- Carries one reed switch along the tube of a gate actuator, to set where the gate stops.
- Datum: the actuator's axis; (across, up) in mm.
- Adjusting screw: M8 x 1.25 at (9, 41.5). It turns in place, and the slider must travel without turning.
- Channel: side wall at 15.7 across, ceiling at 50.2 up. A shelf with its top at 35.8 runs from 6.6 across out to the wall.
- Reed switch: 2.7 across, 14 long, axis at (3.5, 34.5); its lead leaves at one end. A magnet passes below.
- Beside the reed: a rib to 0.6 across, and a floor at 31.6 up.
- Another slider uses the other half of the channel.
- No load but friction; -30 to +70 °C. 40,000 a year.

The piece has one constant section, so it is moulded on end in PA6, 20 mm long, with half a degree of draft. Both holes are cored, then one is tapped M8 and the other drilled to 2.8 mm, which takes the draft out where fit matters.

A ring with 1.4 mm of wall surrounds the thread. Two arms reach from it into the outer corners of the channel and stop 0.2 mm short of wall, ceiling and shelf. They keep the slider from turning with the screw, so each turn moves it 1.25 mm.

A third arm hangs down past the shelf's edge and holds the reed low, close to the magnet. Round the reed it is 5.3 mm across, which leaves about 0.25 mm to the floor and to the rib.

Arms instead of a solid block keep the walls thin and the friction low.

The model, in FreeCAD:

```python
"""Switch slider."""

import math
import FreeCAD as App
import Part
from FreeCAD import Vector

TUBE_W = 35
TUBE_TOP = 52
CHANNEL_WALL = 1.8
CHANNEL_Z = 31.6
DUCT_H = 3
SHELF_T = 1.2
ADJUSTER_Y, ADJUSTER_Z = 9, 41.5
ADJUSTER_D = 8
SLIDER_L = 20
REED_HOLE = 2.8
REED_Y = 3.5
REED_Z = 34.5


def tan(degrees):
    return math.tan(math.radians(degrees))


def polar(r, degrees):
    return Vector(r * math.cos(math.radians(degrees)), r * math.sin(math.radians(degrees)), 0)


def normal(a, b):
    """The direction, in degrees, of the outward normal of a band's straight side from circle a to circle b."""
    return math.degrees(math.atan2(b[1] - a[1], b[0] - a[0]) - math.acos((a[2] - b[2]) / math.dist(a[:2], b[:2])))


def outline(hub, arms):
    """The arcs (centre, radius, start, turn) anticlockwise round a hub with arms; an inside corner is an arc of radius 0."""
    centre, radius = Vector(hub[0], hub[1], 0), hub[2]
    sides = []
    for root, tip in arms:
        tip_centre = Vector(tip[0], tip[1], 0)
        out, back = normal(root, tip), normal(tip, root)
        turns = [math.degrees(math.acos(((tip_centre - centre).dot(polar(1, n)) + tip[2]) / radius)) for n in (out, back)]
        sides.append((tip_centre, tip[2], out, back, turns[0], turns[1]))
    arcs = []
    for k, (tip_centre, tip_radius, out, back, turn_out, turn_back) in enumerate(sides):
        leave, meet = out + turn_out, back - turn_back
        following = sides[(k + 1) % len(sides)]
        arcs.append((centre + polar(radius, leave), 0, leave, -turn_out))
        arcs.append((tip_centre, tip_radius, out, (back - out) % 360))
        arcs.append((centre + polar(radius, meet), 0, back, -turn_back))
        arcs.append((centre, radius, meet, (following[2] + following[4] - meet) % 360))
    return arcs


def drafted(arcs, z0, z1, draft):
    """A solid on the outline at z0, that narrows toward z1, with its inside corners rounded by the draft."""
    inset = (z1 - z0) * tan(draft)

    def point(arc, part, top):
        centre, radius, start, turn = arc
        return centre + polar(radius - (inset if top else 0), start + part * turn) + Vector(0, 0, z1 if top else z0)

    faces, bottom_edges, top_edges = [], [], []
    for k, arc in enumerate(arcs):
        centre, radius, start, turn = arc
        slant = Part.LineSegment(point(arc, 0, False), point(arc, 0, True)).toShape()
        faces.append(slant.revolve(centre, Vector(0, 0, 1 if turn > 0 else -1), abs(turn)))
        if radius > 0:
            bottom_edges.append(Part.Arc(*[point(arc, t, False) for t in (0, 0.5, 1)]).toShape())
        top_edges.append(Part.Arc(*[point(arc, t, True) for t in (0, 0.5, 1)]).toShape())

        # the flat side up to the next arc, if they don't touch
        following = arcs[(k + 1) % len(arcs)]
        a, b = point(arc, 1, False), point(following, 0, False)
        if a.distanceToPoint(b) > 1e-6:
            c, d = point(following, 0, True), point(arc, 1, True)
            faces.append(Part.Face(Part.makePolygon([a, b, c, d, a])))
            bottom_edges.append(Part.LineSegment(a, b).toShape())
            top_edges.append(Part.LineSegment(d, c).toShape())

    faces += [Part.Face(Part.Wire(bottom_edges)), Part.Face(Part.Wire(top_edges))]
    skin = Part.makeCompound(faces)
    skin.sewShape()
    return Part.makeSolid(skin.Shells[0])


def slider_moulding():
    """Rides on its adjuster over a shelf of the switch channel, and hangs its reed beside that shelf; z = 0 is its middle."""
    outer, top, low = TUBE_W / 2 - CHANNEL_WALL - 1.7, TUBE_TOP - CHANNEL_WALL - 1.7, CHANNEL_Z + DUCT_H + SHELF_T + 1.7
    hub = (ADJUSTER_Y, ADJUSTER_Z, ADJUSTER_D / 2 + 1.4)
    arms = [((ADJUSTER_Y, ADJUSTER_Z, corner[2]), corner) for corner in ((outer, low, 1.5), (outer, top, 1.5))]
    arms.append(((REED_Y + 1.5, ADJUSTER_Z - 1.5, 1.5), (REED_Y, REED_Z, REED_HOLE / 2 + 1.25)))
    return drafted(outline(hub, arms), -SLIDER_L / 2, SLIDER_L / 2, 0.5)


slider = slider_moulding()
slider = slider.cut(Part.makeCylinder(ADJUSTER_D / 2, SLIDER_L, Vector(ADJUSTER_Y, ADJUSTER_Z, -SLIDER_L / 2)))
slider = slider.cut(Part.makeCylinder(REED_HOLE / 2, SLIDER_L, Vector(REED_Y, REED_Z, -SLIDER_L / 2)))

result = slider
Part.show(result)
```
